The tub is a pool robot's frame, in chlorinated water but shaded. Hauling puts up to 200 N on one end. 10,000 a year.

Datum: pool floor, robot's middle; x along the rollers; mm.

- Rollers: 85 across, axes y ±157.5, z 42.5. Axle supports screw to the side walls at x 0, screws 28 apart.
- Sealed box, 304 x 115, lowered in: foot z 19, screws (±132, ±30). Its 23 mm noses at z 42.5 reach x ±165.
- Side plates: backs at x ±167, screws (y, z) at (±62, 42.5), (±105, 110), (±105, 175).
- Shell: screws (±110, ±150), seats z 183. Underside of its deck: an arc about an axis along x at z -330, crown z 211.3.
- Two baskets: foot z 22, x ±137, y 61.5 to 100; mouth z 187, out to y 126. Spouts 154 x 22 at y ±84.
- Baffle rim z 163. Ridge bar, 58 wide, underside z 197.
- Drain valves at (115, -80), (-115, 80): 5 mm stem, 34 mm disc.

One deep moulding holds all these seats in register, and at 10,000 a year it pays for a mould with four slides. ABS is enough in the shade. Walls and floor are 3 mm.

The side walls lean out by 0.2 mm per mm. Low down they pass the rollers with 3 mm to spare, and above them they open for the wide basket mouths. The lean also frees the core.

Each end wall has a slot, open at the top, so that the box's noses can come straight down. The side plates stand on six bosses an end. With 200 N on one end that is 33 N a screw on average.

Collars round the two inlets rise to z 22 and carry the baskets. Their funnels and the ramps beside them guide the spouts home. The shell's screws go into ears braced by gussets. The box stands on four 4 mm feet, with low floor ribs 0.3 mm below it. Narrow ledges carry the baffle.

CAD program (build123d, mm):

```python
"""Tub."""

import functools
import math
from build123d import *

DRAFT = 0.6  # degrees, on ribs, bosses and bores
SLOPE = math.tan(math.radians(DRAFT))
UP = (0, 0, 1)
DOWN = (0, 0, -1)
BOSS_D, PILOT_D, CLEAR_D = 7.5, 2.8, 3.9  # for 3.5 mm thread-forming screws
CROWN_AXIS_Z = -330  # the tub's rim and the shell's deck are arcs about one axis
HATCH_Y = 137
HINGE_GAP_Y = 34
SHELL_SCREWS, EAR_Z = [(x, y) for x in (-110, 110) for y in (-150, 150)], 183
RIDGE_Z = 197
PIVOT_Z = 175
AXLE_Y = 157.5
AXLE_Z = 42.5
PLATE_X = 170
PLATE_WALL = 3
TUB_Z, TUB_X, TUB_Y, TUB_FLARE, TUB_WALL, TUB_RIM_Z = 12, 155, 105, 0.2, 3, 211.1
TUB_SCREWS = [(s * y, z) for s in (-1, 1) for y, z in ((62, AXLE_Z), (105, 110), (105, PIVOT_Z))]
INLET_Y, INLET_L, INLET_W = 84, 150, 18
DRAINS, DRAIN_PCD = [(115, -80), (-115, 80)], 21
SUPPORT_SCREWS = (-14, 14)
GUIDE_RIB_X, LEDGES, LEDGE_Y = 127, (-127, -62, 0, 62, 127), 125.5
BOX_Z = 19
FOOT_SCREWS = [(x, y) for x in (-132, 132) for y in (-30, 30)]
NOSE_D = 23
BAFFLE_Z = 163
BASKET_Z = 22
BASKET_FOOT = (137, 61.5, 100)


def slab(x0, x1, y0, y1, z0, z1):
    return Solid.make_box(abs(x1 - x0), abs(y1 - y0), abs(z1 - z0), Plane((min(x0, x1), min(y0, y1), min(z0, z1))))


def rod(d, at, length, way=UP):
    return Solid.make_cylinder(d / 2, length, Plane(at, z_dir=way))


def peg(d, at, length, way=UP, draft=DRAFT):
    """A drafted boss or core pin, d across at its root."""
    return Solid.make_cone(d / 2, d / 2 - length * math.tan(math.radians(draft)), length, Plane(at, z_dir=way))


def turned(profile, at=(0, 0, 0), way=UP):
    """A body of revolution from corners (radius, height)."""
    face = Face(Wire.make_polygon([(r, 0, z) for r, z in profile]))
    return Solid.revolve(face, 360, Axis.Z).moved(Plane(at, z_dir=way).location)


def screw_hole(at, depth, way, d=PILOT_D):
    """The drafted pilot hole of a thread-forming screw, with its lead-in."""
    r = d / 2 + 0.06
    return turned([(0, -0.2), (r + 0.35, -0.2), (r + 0.35, 0), (r, 0.6), (r - depth * SLOPE, depth), (0, depth)], at, way)


def prism(corners, way):
    return Solid.extrude(Face(Wire.make_polygon(corners)), Vector(way))


def along_x(corners, x0, x1):
    return prism([(x0, y, z) for y, z in corners], (x1 - x0, 0, 0))


def along_y(corners, y0, y1):
    return prism([(x, y0, z) for x, z in corners], (0, y1 - y0, 0))


def rounded(x0, x1, y0, y1, r, z):
    """A level rectangle with round corners."""
    face = Face(Wire.make_polygon([(x0, y0, z), (x1, y0, z), (x1, y1, z), (x0, y1, z)]))
    return face.fillet_2d(r, face.vertices()) if r > 0 else face


def drafted(face, tip, draft=DRAFT):
    """A level face, extruded to the height tip and narrowing on its way."""
    way = Vector(0, 0, tip - face.center().Z)
    body = Solid.extrude(face, way)
    walls = [wall for wall in body.faces() if abs(wall.normal_at().Z) < 0.5]
    return body.draft(walls, Plane(face.center(), z_dir=way), draft)


def block(x0, x1, y0, y1, root, tip, r=0, draft=DRAFT):
    """A drafted rib, pad or pocket that narrows from its root to its tip."""
    return drafted(rounded(*sorted((x0, x1)), *sorted((y0, y1)), r, root), tip, draft)


def hopper(foot, mouth, z0, z1, r):
    """A tapered box with round corners; foot and mouth are its half length, near side and far side."""
    (a, near0, far0), (b, near1, far1) = foot, mouth
    body = along_x([(near0, z0), (far0, z0), (far1, z1), (near1, z1)], -200, 200) & prism([(-a, -200, z0), (a, -200, z0), (b, -200, z1), (-b, -200, z1)], (0, 400, 0))
    body = body.solid()
    return body.fillet(r, [edge for edge in body.edges() if abs(edge.tangent_at().Z) > 0.5])


def round_about(body, count, start=0):
    """A pattern about the z axis."""
    return [body.rotate(Axis.Z, start + 360 * k / count) for k in range(count)]


def under(top):
    """All that lies under the arc whose crown is at this height."""
    return Solid.make_cylinder(top - CROWN_AXIS_Z, 600, Plane((-300, 0, CROWN_AXIS_Z), x_dir=DOWN, z_dir=(1, 0, 0)))


def tub_x(z):
    return TUB_X + (z - TUB_Z) * SLOPE


def tub_y(z):
    return TUB_Y + (z - TUB_Z) * TUB_FLARE


@functools.cache
def tub_body(inset):
    with BuildPart() as body:
        heights = (TUB_Z + inset, 215 + inset)
        add(hopper(*[(tub_x(z) - inset, inset - tub_y(z), tub_y(z) - inset) for z in heights], *heights, 6 - inset))
        fillet(body.faces().sort_by(Axis.Z)[0].edges(), 4.5 - inset)
    return body.part


def tub_notches():
    """The way down for the dry box's nose, and the seat of the ridge bar, in the right end wall."""
    r, x = NOSE_D / 2 + 1, TUB_X - 6
    slot = along_x([(-r, AXLE_Z - r), (r, AXLE_Z - r), (r + 1.8, RIDGE_Z + 1), (-r - 1.8, RIDGE_Z + 1)], x, x + 10)
    return [slot, along_x([(-HINGE_GAP_Y, RIDGE_Z), (HINGE_GAP_Y, RIDGE_Z), (HINGE_GAP_Y + 0.5, 216), (-HINGE_GAP_Y - 0.5, 216)], x, x + 10)]


def inlet(grow, root=BASKET_Z + 1, tip=TUB_Z - 1, draft=DRAFT):
    l, w = INLET_L / 2 + grow, INLET_W / 2 + grow
    return block(-l, l, INLET_Y - w, INLET_Y + w, root, tip, 3 + grow, draft)


def inlet_mouth():
    """The hole in a collar, with the funnel that takes the basket's spout."""
    return inlet(2.5) + inlet(5.3, BASKET_Z + 1, BASKET_Z - 4, 30)


def basket_guides():
    """Ramps that bring the rear basket's foot over its collar."""
    (x, near, far), root = BASKET_FOOT, TUB_Z + TUB_WALL - 1
    ramps = [[(near - 13.5, root), (near - 0.3, root), (near - 0.5, BASKET_Z + 4), (near - 11.5, 56), (near - 13, 56)],
             [(far + 0.4, root), (far + 0.6, BASKET_Z), (far + 2, BASKET_Z + 9), (tub_y(57) - 2, 57), (tub_y(root) - 1.5, root)]]
    sides = [block(u - 1.2, u + 1.2, 40, 120, root, 60) & along_x(ramp, u - 2, u + 2) for u in (-GUIDE_RIB_X, GUIDE_RIB_X) for ramp in ramps]
    end, y = [(x + 0.5, root), (x + 0.8, BASKET_Z + 9), (TUB_X - 1.5, 60), (TUB_X - 1.5, root)], (near + far) / 2
    return sides + [block(-TUB_X, TUB_X, y - 1.2, y + 1.2, root, 60) & along_y([(s * u, z) for u, z in end], y - 2, y + 2) for s in (-1, 1)]


def foot_cup(x, y):
    """The recess under the tub for a screw of the dry box."""
    return turned([(0, TUB_Z - 1), (4.1, TUB_Z - 1), (4, BOX_Z - 3), (CLEAR_D / 2, BOX_Z - 3), (CLEAR_D / 2, BOX_Z), (0, BOX_Z)], (x, y, 0))


def over_ear(x, y):
    s = math.copysign(1, y)
    return block(x - 8, x + 8, s * (tub_y(193) + 0.5), s * 162, 200, EAR_Z)


FLARE = math.degrees(math.atan(TUB_FLARE))
SUPPORT = Pos(0, AXLE_Y, AXLE_Z) * Rot(-FLARE, 0, 0)  # the rear centre support; its y is square to the tub's wall
SUPPORT_REACH = (AXLE_Y - tub_y(AXLE_Z)) * math.cos(math.radians(FLARE))


def support_holes():
    return [rod(CLEAR_D + 0.7, (SUPPORT * Pos(0, -SUPPORT_REACH - 1.5, z)).position - Vector(0, 4, 0), 80, (0, 1, 0)) for z in SUPPORT_SCREWS]


def tub_pilots(side):
    return [screw_hole((side * (PLATE_X - PLATE_WALL), y, z), 11.5, (-side, 0, 0)) for y, z in TUB_SCREWS]


floor = TUB_Z + TUB_WALL
with BuildPart() as tub:
    add(tub_body(0))
    for x, y in SHELL_SCREWS:  # ears for the shell's screws
        s = math.copysign(1, y)
        add([block(x - 7, x + 7, s * (tub_y(EAR_Z) - 1.5), s * (tub_y(193) + 0.8), 196, EAR_Z - 1, draft=-DRAFT),
             slab(x - 7, x + 7, s * (tub_y(EAR_Z) - 1.5), y + s * 6, EAR_Z - 3, EAR_Z), peg(BOSS_D, (x, y, EAR_Z - 3), 10, DOWN)])
        gusset = along_x([(0, EAR_Z), (y + s * 5, EAR_Z), (y + s * 5, EAR_Z - 3), (s * (tub_y(150) - 1), 150), (0, 150)], x - 8, x + 8)
        add([block(x + t * 4.8, x + t * 6.95, s * 125, s * 160, EAR_Z - 1, 150) & gusset for t in (-1, 1)])
        add([screw_hole((x, y, EAR_Z), 11.5, DOWN), over_ear(x, y)], mode=Mode.SUBTRACT)
    add(under(TUB_RIM_Z), mode=Mode.INTERSECT)
    add(tub_body(TUB_WALL), mode=Mode.SUBTRACT)
    for s in (-1, 1):
        add([peg(BOSS_D, (s * (tub_x(z) - 1), y, z), PLATE_X - PLATE_WALL - tub_x(z) + 1, (s, 0, 0)) for y, z in TUB_SCREWS])
        add(tub_pilots(s), mode=Mode.SUBTRACT)
    add(round_about(inlet(5.9, floor - 1, BASKET_Z), 2))  # collars that the baskets stand on
    ledges = [block(x - 1.2, x + 1.2, LEDGE_Y, HATCH_Y, 125, BAFFLE_Z) & tub_body(TUB_WALL / 2) for x in LEDGES]  # carry the baffle's rim
    add([copy for rib in basket_guides() + ledges for copy in round_about(rib, 2)])
    add([peg(13.5, (x, y, floor - 1), BOX_Z - floor + 1) for x, y in FOOT_SCREWS])
    add([block(x - 1, x + 1, -60, 60, floor - 1, BOX_Z - 0.3) for x in (-90, -30, 30, 90)])
    for body in [inlet_mouth(), *tub_notches(), *support_holes()]:
        add(round_about(body, 2), mode=Mode.SUBTRACT)
    add([foot_cup(x, y) for x, y in FOOT_SCREWS], mode=Mode.SUBTRACT)
    with BuildSketch(Plane.XY.offset(TUB_Z)):  # seats of the drain valves
        with Locations(*DRAINS):
            Circle(2.5)
            with PolarLocations(DRAIN_PCD / 2, 6):
                Circle(3.8)
    extrude(amount=TUB_WALL, mode=Mode.SUBTRACT)

result = tub.part
```
